A three-pole switch opens and closes its moving contacts with one sliding part. The same part serves magnetic contactors and a hand-operated isolator; 8,000 are needed a year. Heights are from the inner face of the housing, against which the part rests when open.

- It slides in three housing openings, 10.9 × 5.5 mm, 14 mm apart. Travel is 5.6 mm inwards.
- Each pole has a copper bridge, 26 × 7.2 × 1.5 mm, with a waist 5.6 mm wide and 5.5 mm long. Its underside is at 16 mm, and it must lift 2.1 mm against its own spring (5.2 mm outside, 9 mm fitted, up to 17 N). Bridges and springs go in after the part is in its housing.
- Contactor: a magnet core 16 mm thick hangs on a 3 mm pin at -9.5 mm.
- Two return springs push at x = ±14 mm, at -3.5 mm. In the isolator, stops inside these springs end the travel at -12.6 mm.
- A hood in front has two openings for it, 7.7 × 5.4 mm, 15.6 mm either side of centre and 30 to 32 mm high.
- A drive in front grips it 12 to 15 mm either side of centre, 39.5 to 41.9 mm high, with up to 85 N.
- Isolator: a sprung cam also presses on it from in front, 15.5 to 18.6 mm either side of centre, 44.5 mm high.
- It must insulate the poles and stand arcs.

The part is a yoke with three fingers in front and two cheeks behind, in PA6-GF30 V0 for insulation and flame resistance.

Each 10.4 × 5 mm finger has a window with two widths. A bridge slides in lengthwise through a 7.6 mm slot 5 mm above its seat, then drops until its waist sits in the 5.9 mm part. It can now lift but can't slide out. The spring slips in sideways and is held by a short peg in the window's top. Beside the wide slot two bars of 1.4 × 5 mm remain, so the spring's 17 N gives 1.2 MPa. In the outer fingers half the drive's 85 N can come on top: 59.5 N gives 4.3 MPa, still little for PA6-GF30.

The cheeks stand 16.4 mm apart for the core, with a drilled hole for its pin. Pegs under the yoke centre the return springs and, in the isolator, meet the stops.

Two noses reach forward from the outer fingers, each with an inward lug that a drive can push or pull. The isolator's cam presses on their rounded ends.

All windows run the same way, so the part is moulded on its side and needs no slides for them.

The part in CadQuery (millimetres):

```python
"""Carrier. A yoke with two cheeks for the moving core, and three fingers whose windows hold the sprung bridges.
The lugs of its two noses move a contactor's auxiliary contacts, or are held and moved by the isolator's drive.
Z points forward, and z = 17.5 is the housing's inner face, from which the brief counts its heights."""

from math import radians, tan
import cadquery as cq

DRAFT = 1
PEG = 4
WALL = 2
GAP = 3.5
PITCH = 14
CONTACT = (8.4, 24, 2)
BRIDGE = (7.2, 26, 1.5)
TIP = (5, 1)
POLES = [(-PITCH, 0), (0, 0), (PITCH, 0)]
SPRINGS = [(-PITCH, 0), (PITCH, 0)]
PIN, PIN_Z, YOKE, SPRING_PEG, DECK, SEAT = 3, 8, 14, 3.5, 19.5, 26
WINDOW_PEG = (3.5, 1.5)
FINGER = (10.4, 5)
CHEEK = 10
BRIDGE_WAIST = (5.6, FINGER[1] + 0.5)
BRIDGE_ENTRY = 5
CONTACT_TOP = SEAT + CONTACT[2]
BRIDGE_Z = CONTACT_TOP + GAP + 2 * TIP[1]
WINDOW_TOP = 44
HOOD_TOP = 49.5
NOSE, NOSE_X, LUG, LUG_X, LUG_Z, LUG_ANGLE = 12.5, 15, 2.4, 12, 7.5, 7.5  # the carrier's noses, and the lugs by which it is pushed and pulled


def block(w, h, z0, z1, at):
    return cq.Workplane("XY", origin=(0, 0, z0)).pushPoints(at).rect(w, h).extrude(z1 - z0)


def rod(d, z0, z1, at):
    return cq.Workplane("XY", origin=(0, 0, z0)).pushPoints(at).circle(d / 2).extrude(z1 - z0)


top, side, spread = WINDOW_TOP + 3, PITCH + FINGER[0] / 2, tan(radians(LUG_ANGLE))
yoke, entry = DECK - WALL - YOKE, BRIDGE_Z + BRIDGE_ENTRY

lug = (
    cq.Workplane("XY", origin=(0, 0, HOOD_TOP + LUG_Z))
    .polyline([(x, s * x * spread) for x, s in ((LUG_X, 1), (LUG_X, -1), (NOSE_X, -1), (NOSE_X, 1))])
    .close()
    .extrude(LUG)
)
nose = (
    cq.Workplane("YZ", origin=(NOSE_X, 0, 0))
    .center(0, HOOD_TOP + NOSE / 2 - 2.5)
    .slot2D(NOSE + 5, FINGER[1], 90)
    .extrude(side - NOSE_X)
    .union(block(side - LUG_X, FINGER[1], top, HOOD_TOP - 0.2, [((side + LUG_X) / 2, 0)]))
    .union(lug)
)

cheeks = (
    cq.Workplane("XZ")
    .pushPoints([(x * (CHEEK - 0.9), YOKE - 4.5) for x in (-1, 1)])
    .rect(1.8, 11)
    .extrude(4, both=True, taper=DRAFT)
)
pin_hole = cq.Workplane("YZ", origin=(-CHEEK, 0, 0)).center(0, PIN_Z).circle(PIN / 2).extrude(2 * CHEEK)

result = (
    cq.Workplane("XZ")
    .center(0, YOKE + yoke / 2)
    .rect(2 * side, yoke)
    .extrude(4, both=True, taper=DRAFT)
    .union(cheeks)
    .union(block(*FINGER, YOKE + 1, top, POLES))
    .union(nose)
    .union(nose.mirror("YZ"))
    .cut(block(BRIDGE[0] + 0.4, 6, entry - 0.2, entry + BRIDGE[2] + 0.2, POLES))
    .cut(block(BRIDGE_WAIST[0] + 0.3, 6, BRIDGE_Z, WINDOW_TOP, POLES))
    .union(rod(WINDOW_PEG[0], WINDOW_TOP - WINDOW_PEG[1], WINDOW_TOP, POLES))
    .union(rod(PEG, YOKE - SPRING_PEG, YOKE + 1, SPRINGS))
    .cut(pin_hole)
)
```
